A prosthetic hand needs a soft skin over its hard shells, which the wearer can take off and wash. x is measured from the hand's base toward the fingers.

1. The shells are about 94 mm wide at x 47, with a bulge for the thumb's root that reaches about 49 mm from the wrist axis.
2. The forearm ends at x −6 in a round cuff 54.6 mm across. The hand turns 90° each way against it. Dirt must stay out of the gap.
3. Four fingers pivot at x 84 and fold 72° into the front of the palm; the index knuckle has an 11.8 mm radius.
4. The thumb swings 55° about a hub of 10.5 mm radius at x 41.
5. It goes on over the fitted fingers and thumb, without fasteners.
6. It must not load the finger drive. It sees sweat, rain and daily handling. Twelve a year, plus spares.

The cover has to pass over a thumb and four fingers and then sit close on a narrower wrist, so it must stretch. Silicone does that, washes well and stands sweat. I mould it over a core, from which it can be stretched off despite the undercuts.

The wall is 1.5 mm throughout, except for one spot at the wrist. The inside follows the shells almost without a gap, and the hand's own shape keeps it in place: the thumb's bulge is far wider than the wrist.

At the wrist the cover runs back to x −11, so it overlaps the forearm's cuff by 5 mm. But the hand's shape is not round there: toward the thumb the wall stands about 5 mm off the cuff, and a plain edge would let dirt in. The rear edge therefore has an inward lip, 1.5 mm thick, with a round opening of 56 mm about the wrist axis. That leaves 0.7 mm round the cuff's end, and still about 0.5 mm at the lip, where the forearm is slightly thicker, so that the hand can turn without dragging the rubber round. Fine dust can still pass, and is wiped off the cuff when the cover is taken off to be washed.

On the palm's side, toward the little finger, the wall alone would come within a few tenths of a millimetre of the cuff. The 56 mm are cleared there too, as far as the cuff reaches, which thins the wall to about 1.1 mm at the edge. The lip makes the edge only about 4% shorter round the inside, so the cover still stretches on over the hand.

Rubber stretched over a moving joint would work against the motor. The edge therefore ends at the knuckles on the back, and the front of the palm is left open where the fingers fold in. The index knuckle has 0.9 mm of clearance and the thumb's opening 0.7 mm.

The model, in build123d:

```python
"""Hand cover."""

import math
from functools import cache
from build123d import *

HAND_ROWS = [
    (-11, (0, -29.6), (-19, -22.7), (-29.2, -5), (-26, 15.5), (-13, 29), (6, 33), (21, 26), (29, 11), (29.2, -5), (19, -22.7)),
    (-2, (0, -31), (-20, -24), (-29.5, -4), (-26, 19), (-11, 32.5), (9, 36), (25, 29), (32, 13), (30, -5), (20, -24)),
    (8, (0, -33), (-19, -25), (-28, -1), (-23, 24), (-9, 37), (11, 41), (29, 33), (35, 16), (29, -4), (19, -26)),
    (24, (1, -34), (-17, -26), (-26, 3), (-20.5, 31), (-4, 47), (20, 53), (43, 47), (44, 24), (27, 0), (19, -27)),
    (38, (2, -35), (-15, -26), (-24, 6), (-19, 37), (-2, 55), (27, 60), (50, 54), (48, 27), (24, 5), (18, -26)),
    (47, (2, -35.5), (-14, -26), (-22.5, 8), (-18, 39), (-1, 57), (27, 62), (49, 56), (43, 30), (23, 8), (18, -26)),
    (53, (2, -36), (-13, -26), (-21.5, 9), (-17, 40), (-1, 58), (22, 61), (38, 56), (32, 32), (22.5, 8), (18, -26)),
    (58, (3, -36), (-12, -26), (-20.5, 10), (-16, 41), (-1, 58.5), (15, 60), (24, 53), (23, 31), (22, 7), (18, -26)),
    (68, (3, -36), (-11, -26), (-18, 11), (-14, 42), (-1, 59), (11, 60), (19, 52), (21, 30), (21, 6), (17, -26)),
    (80, (3, -35.5), (-9, -26), (-14.5, 12), (-12, 43), (-1, 59), (9, 60), (17, 52), (20, 30), (20, 5), (15, -26)),
    (89, (3, -33), (-6, -24), (-10, 12), (-9, 43), (-1, 57), (7, 58), (13, 51), (16, 30), (16, 5), (11, -25)),
    (94, (3, -27), (-3, -20), (-6, 12), (-5, 41), (0, 52), (6, 53), (10, 47), (12, 29), (12, 5), (8, -21)),
]
COVER_WALL = 1.5
WRIST_CUFF_END, WRIST_OPENING = -6, 56  # x where the forearm's cuff ends, and the cover's round opening over it
COVER_EDGE = [(91, -45), (88, -28), (80, -8), (76, 5), (70, 15, 12), (76, 34), (81, 52), (84, 70)]  # (x, z) across the back
COVER_PALM_EDGE = [(95, -4), (84, 7), (64, 14), (60, 22)]  # (x, y) round the palm
KNUCKLE = (84, 3)
FINGERS = {
    "index": (44, 11.8, 49, 11, 78, 6, 25, 12.5),
    "middle": (21, 11.8, 44, 10.8, 87, 1.5, 22, 10),
    "ring": (-1, 11.2, 43, 10.2, 88, 4.5, 22, 11),
    "little": (-20, 9.8, 36, 9.2, 88, 9, 18, 10),
}
FINGER_EDGES = {"index": (32.8, 57), "middle": (10.3, 32.2), "ring": (-11, 9.7), "little": (-31, -11.6)}
GRIP_RANGE = 72
THUMB_HINGE, THUMB_RANGE = (41, 38), 55
THUMB_PATH = [(0, 0, 47, 9.6), (16, 28, 41, 9.2), (42.5, 28.7, 28.5, 6.3)]
THUMB_HUB_R, THUMB_TOP = 10.5, 57
WORM_Z = 37.5
WORM_WHEEL_WIDTH = 6
X, Y, Z = Vector(1, 0, 0), Vector(0, 1, 0), Vector(0, 0, 1)
CUT = Mode.SUBTRACT


def polar(radius, angle, z=0):
    return Vector(radius * math.cos(math.radians(angle)), radius * math.sin(math.radians(angle)), z)


def outline(corners):
    """A face through corners (u, v), or (u, v, radius) where one is rounded."""
    face = Face(Wire.make_polygon([c[:2] for c in corners]))
    for u, v, radius in (c for c in corners if len(c) > 2):
        face = face.fillet_2d(radius, [min(face.vertices(), key=lambda p: math.hypot(p.X - u, p.Y - v))])
    return face


def prism(face, axis, start, end, mode=Mode.ADD):
    """Extrudes a face along an axis. Its (u, v) are (y, z) for X, (x, z) for Y and (x, y) for Z."""
    plane = Plane.YZ if axis == X else Plane.XZ if axis == Y else Plane.XY
    add(Solid.extrude(Pos(axis * start) * (plane * face), axis * (end - start)), mode=mode)


def swept(radius, first, last, reach=60):
    """The room that a bar of this half width takes as it swings about the origin from one angle to another."""
    start, end = polar(radius, first - 90), polar(radius, last + 90)
    corners = [end, end + polar(reach, last), polar(1.5 * reach, (first + last) / 2), start + polar(reach, first), start]
    back = Edge.make_three_point_arc(start, polar(radius, (first + last) / 2 + 180), end)
    return Face(Wire([back, *(Edge.make_line(p, q) for p, q in zip(corners, corners[1:]))]))


def flowing(rings, wall=0, count=26):
    """A smooth solid through rings of points. With wall: the room inside it, whose ends stay flat."""
    steps = [max((q - p).length for p, q in zip(a, b)) for a, b in zip(rings, rings[1:])]
    rates = [[(q - p) / h for p, q in zip(a, b)] for a, b, h in zip(rings, rings[1:], steps)]
    slopes = [rates[0], *([(p + q) / 2 for p, q in zip(a, b)] for a, b in zip(rates, rates[1:])), rates[-1]]
    grid = []
    for i in range(count):
        s, k = i * sum(steps) / (count - 1), 0
        while k < len(steps) - 1 and s > steps[k]:
            s, k = s - steps[k], k + 1
        t, h = s / steps[k], steps[k]
        grid.append([a * ((1 + 2 * t) * (1 - t) ** 2) + p * (t * (1 - t) ** 2 * h) + b * (t * t * (3 - 2 * t)) + q * (t * t * (t - 1) * h) for a, b, p, q in zip(rings[k], rings[k + 1], slopes[k], slopes[k + 1])])
    wires = []
    for i, ring in enumerate(grid):
        before, after, size = grid[max(i - 1, 0)], grid[min(i + 1, count - 1)], len(ring)
        square = (ring[size // 3] - ring[0]).cross(ring[2 * size // 3] - ring[0]).normalized()
        square *= math.copysign(1, square.dot(after[0] - before[0]))
        hand = math.copysign(1, square.dot((ring[size // 3] - ring[0]).cross(ring[2 * size // 3] - ring[0])))
        points = []
        for j, p in enumerate(ring):
            inward = (after[j] - before[j]).cross(ring[(j + 1) % size] - ring[j - 1]).normalized() * (hand * wall)
            if i in (0, count - 1):
                inward -= square * inward.dot(square)
                inward += square * (wall * (-0.5 if i == 0 else 0.5))
            points.append(p + inward)
        wires.append(Wire([Edge.make_spline(points, periodic=True, parameters=list(range(size + 1)))]))
    return Solid.make_loft(wires)


@cache
def hand_body(depth):
    """The hand's shape at this depth under the cover's outside."""
    rings = []
    for x, *points in HAND_ROWS:
        p = [Vector(x, y, z) for y, z in points]
        between = [(p[k] + p[(k + 1) % 10]) * 0.5625 - (p[k - 1] + p[(k + 2) % 10]) * 0.0625 for k in range(10)]
        ring = [q for pair in zip(p, between) for q in pair]
        rings.append(ring[-3:] + ring[:-3])
    return flowing(rings, depth)


def thumb_room(gap):
    """Cuts the opening in which the thumb swings."""
    heading = math.degrees(math.atan2(THUMB_PATH[1][1], THUMB_PATH[1][0]))
    with Locations(THUMB_HINGE):
        prism(swept(THUMB_HUB_R + gap, heading, heading + THUMB_RANGE), Z, WORM_Z - WORM_WHEEL_WIDTH / 2 - gap - 1, THUMB_TOP + gap, CUT)


def cover_openings():
    """Trims the cover over the knuckles, the front of the palm and the thumb."""
    _, radius, _, _, flexion, *_ = FINGERS["index"]
    prism(outline(COVER_EDGE + [(120, COVER_EDGE[-1][1]), (120, COVER_EDGE[0][1])]), Y, -40, 60, CUT)
    prism(outline(COVER_PALM_EDGE + [(COVER_PALM_EDGE[-1][0], 70), (121, 70), (121, COVER_PALM_EDGE[0][1])]), Z, -40, 52, CUT)
    with Locations(KNUCKLE):
        prism(swept(radius + 0.9, flexion - GRIP_RANGE, flexion + 12), Z, FINGER_EDGES["index"][0], 56.6, CUT)
    thumb_room(0.7)


with BuildPart() as cover:
    add(hand_body(0))
    rear = HAND_ROWS[0][0]
    add(hand_body(COVER_WALL).split(Plane.YZ.offset(rear + COVER_WALL)), mode=CUT)  # leaves a lip at the rear edge, against dirt
    prism(Face(Wire.make_circle(WRIST_OPENING / 2)), X, rear - 1, WRIST_CUFF_END, CUT)  # the cuff turns in here
    cover_openings()

result = cover.part
```
